Short metal straps hold a drone's lower cabin fairing to the fuselage above it, one on each flank. Every strap end needs a firm, threaded seat in a thin plastic shell.

Requirements, measured inward from the face on which the strap bears:
- The shell is 1.5 mm thick, with a 10 mm hole on the screw's axis. Its inner face lies 2.3 mm in at the edge nearer the seam and 3.3 mm in at the far one, 16 mm away. Between these edges it is hollow by 0.2 mm, and toward the tail it draws in by 0.4 mm over 28 mm.
- The strap is 2 mm thick and 12 wide, with an M4 × 8 screw; it must not rub the paint.
- The neighbouring seat is 26 mm away, across the seam.
- The fairing carries no payload, only itself and the air.
- The screws are undone whenever the batteries are changed.
- One shape should serve upper and lower, left and right.
- Four per aircraft: 480 a year.

One piece has to spread a screw's pull over thin sheet and still reach out through it. I print it solid in PETG and bond it inside the shell.

The body is 28 × 16 mm, which gives the glue a wide face. That face leans by 0.9 mm over its 16 mm, much as the shell does, but it is flat and does not follow the shell's hollow or its taper. The glue line runs from almost nothing at one corner to 0.7 mm, so I bond it with a gap-filling epoxy. A 9 mm boss passes through the 10 mm hole and ends about 1 mm outside the shell. The strap bears on the boss and clears the paint.

A heat-set M4 insert, 6 mm long, sits in a 5 mm hole 7.5 mm deep. The screw has 6 mm left after the strap and engages all of it, and 3.5 mm of plastic closes the back.

The block is the same at both ends, so turning it round or over fits it to all four places.

CAD program (FreeCAD, mm):

```python
"""Strap block. Bonded inside the shell; its boss stands out through it, for the cabin strap."""

import FreeCAD as App
import Part
from FreeCAD import Vector


def rod(d, a, b):
    a, b = Vector(*a), Vector(*b)
    return Part.makeCylinder(d / 2, (b - a).Length, a, b - a)


# x outward, from the face on which the strap bears; z away from the seam
points = [(-11, -8), (-2.7, -8), (-3.6, 8), (-11, 8)]
profile = Part.makePolygon([Vector(x, -14, z) for x, z in points + points[:1]])

part = Part.Face(profile).extrude(Vector(0, 28, 0))
part = part.fuse(rod(9, (-4, 0, 0), (0, 0, 0))).removeSplitter()
part = part.cut(rod(5, (-7.5, 0, 0), (0, 0, 0)))

result = part
Part.show(result)
```
